This ring-shaped piston slides 1.94 mm in a 20 mm bore and along a 9.9 mm rod that moves the other way, and 0.6 MPa behind it pushes 142 N into a steel plate on its front. The plate is 2.9 mm thick with a 13.0 mm hole and is loaded 16.4 mm either side of the axis; taking its front face as datum, a rubber stop meets the piston 17.3 mm behind, and a slot in the rod comes back level with the datum at the closed end. It must seal on the bore with a 20 × 14 × 2.25 mm seal and on the rod with a 14 × 10 × 2.8 mm one. A year needs 6,000.

The piston is round throughout, so it is turned from 6061-T6. Bore, lands and both seal grooves are cut in one chucking to keep them true to each other, and it is hard anodised for sliding.

Both seals need a 14 mm groove diameter, one from inside and one from outside. At the same place they would leave no wall. The rod seal therefore sits ahead of the piston seal, with 2.0 mm between the grooves. It also stays well behind the rod's slot.

A 13.02 mm spigot, 2.7 mm long, presses into the plate, 0.045 mm tight after anodising. A 17 mm neck behind it gives the plate a shoulder. The press fit squeezes the spigot inward, so the bore is opened to 10.3 mm for its first 5 mm and only the 10 mm part behind guides on the rod.

CAD program (OpenSCAD, mm):

```openscad
// Piston B. z runs from the spigot's end, 0.2 mm behind the plate's front face, to the rear.

$fn = 96;

BORE = 20;
SHAFT_X = 4.5;
SHAFT_Y = 10;
OPEN_ANGLE = 15;
// from a gripper finger's pivot to the roller with which it bears on the plate
ROLLER_X = 4.5;
ROLLER_Y = -6;
SIDE_ROLLER_D = 7;
PISTON_GROOVE = [14, 2.5];
ROD_GROOVE = [14, 3.15];
ROD_NOSE = 2.8;
ROD_L = 33.7;
PISTON_D = 19.92;
LAND_CHAMFER = 0.3;
BUMPER_T = 1.5;
PLATE_T = 2.9;
// pressed into the plate, 0.045 tight when anodised
SPIGOT_D = 13.02;
SPIGOT_L = 2.7;
// the press fit closes the spigot by 0.04, so it stands clear of the rod
RELIEF_D = 10.3;
RELIEF_L = 5;
ROD_BORE = 10;
NECK_D = 17;
NECK_L = 4;
// from piston B's rear face
ROD_GROOVE_AT = 7;
B_LAND = 2.5;

// That roller's centre from the pivot, along x, with the finger opened by angle.
function roller_offset(angle) = ROLLER_X * cos(angle) - ROLLER_Y * sin(angle);

PIN_X = SHAFT_X - SHAFT_Y * tan(OPEN_ANGLE);
ROD_X = PIN_X - ROD_NOSE;
PLATE_X = SHAFT_X + roller_offset(OPEN_ANGLE) + SIDE_ROLLER_D / 2;
PISTON_B_X = PLATE_X + PLATE_T - SPIGOT_L;
PISTON_B_L = round(10 * (ROD_X + ROD_L - BUMPER_T - PISTON_B_X)) / 10;
SEAL_B_AT = PISTON_B_L - B_LAND - PISTON_GROOVE[1];
ROD_SEAL_AT = PISTON_B_L - ROD_GROOVE_AT - ROD_GROOVE[1];

// The half section of a groove round a turned piece.
module groove(floor_d, width, at, outer = BORE) {
    translate([floor_d / 2, at])
        square([(outer - floor_d) / 2, width]);
}

bore = ROD_BORE / 2;
spigot = SPIGOT_D / 2;
neck = NECK_D / 2;
r = PISTON_D / 2;
edge = LAND_CHAMFER;
land = SPIGOT_L + NECK_L;
relief = RELIEF_D / 2;

// A closed half section (r, z), to be revolved about z.
module section() {
    difference() {
        polygon([
            [relief, 0], [spigot - edge, 0], [spigot, edge], [spigot, SPIGOT_L],
            [neck, SPIGOT_L], [neck, land], [r - edge, land], [r, land + edge],
            [r, PISTON_B_L - edge], [r - edge, PISTON_B_L],
            [bore + edge, PISTON_B_L], [bore, PISTON_B_L - edge],
            [bore, RELIEF_L + edge], [relief, RELIEF_L]
        ]);
        groove(PISTON_GROOVE[0], PISTON_GROOVE[1], SEAL_B_AT);
        translate([0, ROD_SEAL_AT])
            square([ROD_GROOVE[0] / 2, ROD_GROOVE[1]]);
    }
}

rotate_extrude()
    section();
```
